A ring of brush wires, each folded at its middle, spins at 3,000 rpm and tries to fly outward; this part lies inside the folds and holds them in. The ring weighs 85 g with its mean radius at 48 mm, which gives 400 N of outward pull spread evenly round the circle. From the ring's axis and middle plane, the part shares with the folded wires a closed pocket that is 5.4 mm wide at radius 35.8 to 36.7 mm and narrows to 1.8 mm at radius 39.7 mm. It has to go in over straight wires laid across the open pocket, fold them as it tightens, and be closed on the spot. Damp storage must not rust it through. The yearly need is 500,000.

The part must be put on under tension and closed in place, which suits soft wire wound from a spool. I use galvanised mild steel, 0.8 mm thick, in three turns at radius 35.8 mm.

An even outward pull of 400 N gives 400 / 2π = 64 N of hoop tension. Three turns have 1.51 mm² of section, so the stress is 42 MPa. A single 1.4 mm wire would have the same section but be over nine times as stiff to bend and twist.

The turns lie side by side at 1.2 mm pitch, 4.3 mm wide in all. The two ends rise over the turns, pass each other and are twisted together three times over 10 mm. This knot lies along the circle and stays within radius 38.3 mm, short of the narrow throat. Each end brings it about 21 N; whether the twists hold that is to be tested.

The model, in FreeCAD:

```python
"""Wrap wire."""

import FreeCAD as App
import Part
from FreeCAD import Vector

WRAP_R = 35.8
WRAP_D = 0.8
WRAP_TURNS = 3
WRAP_PITCH = 1.2
KNOT_ARC = 30  # over which the two ends leave the turns, pass each other and are twisted together
WRAP_H = (WRAP_TURNS - KNOT_ARC / 360) * WRAP_PITCH
LIFT_ANGLE = 11  # from the knot's middle: here each end has risen over the next turn
TWISTS = 3
TWIST_L = 10
TWIST_R = 0.45
TWIST_AXIS_R = 37.1

X_AXIS = Vector(1, 0, 0)
Y_AXIS = Vector(0, 1, 0)
Z_AXIS = Vector(0, 0, 1)


def wrap_turns():
    """The wrap wire's centre line from one side of the knot to the other, in quarter turns."""
    quarters = 4 * WRAP_TURNS
    rise = WRAP_H / quarters
    angle = 360 * rise / WRAP_PITCH
    quarter = Part.makeHelix(WRAP_PITCH, rise, WRAP_R).Edges[0]
    return [
        quarter.rotated(Vector(), Z_AXIS, KNOT_ARC / 2 + k * angle).translated(Vector(0, 0, k * rise - WRAP_H / 2))
        for k in range(quarters)
    ]


def wrap_along(edges):
    """The wrap wire about a centre line."""
    start = edges[0].firstVertex(True)
    direction = edges[0].tangentAt(edges[0].parameterAt(start))
    profile = Part.Wire([Part.Circle(start.Point, direction, WRAP_D / 2).toShape()])
    return Part.Wire(edges).makePipeShell([profile], True, False)


turns = wrap_turns()
knot = App.Placement(Vector(TWIST_AXIS_R, -TWIST_L / 2, 0), App.Rotation(Z_AXIS, X_AXIS, Y_AXIS))
twist = Part.makeHelix(TWIST_L / TWISTS, TWIST_L, TWIST_R).Edges[0]
twist.Placement = knot
lifted = App.Rotation(Z_AXIS, -LIFT_ANGLE).multVec(Vector(WRAP_R + WRAP_D, 0, (WRAP_H - WRAP_PITCH) / 2))
tail_curve = Part.BSplineCurve()
tail_curve.interpolate(
    Points=[turns[-1].valueAt(turns[-1].LastParameter), lifted, twist.valueAt(twist.FirstParameter)],
    InitialTangent=turns[-1].tangentAt(turns[-1].LastParameter),
    FinalTangent=twist.tangentAt(twist.FirstParameter),
)
tail = tail_curve.toShape()

other_end = [edge.rotated(Vector(), X_AXIS, 180).reversed() for edge in (twist, tail)]
result = wrap_along([*other_end, *turns, tail, twist])
Part.show(result)
```
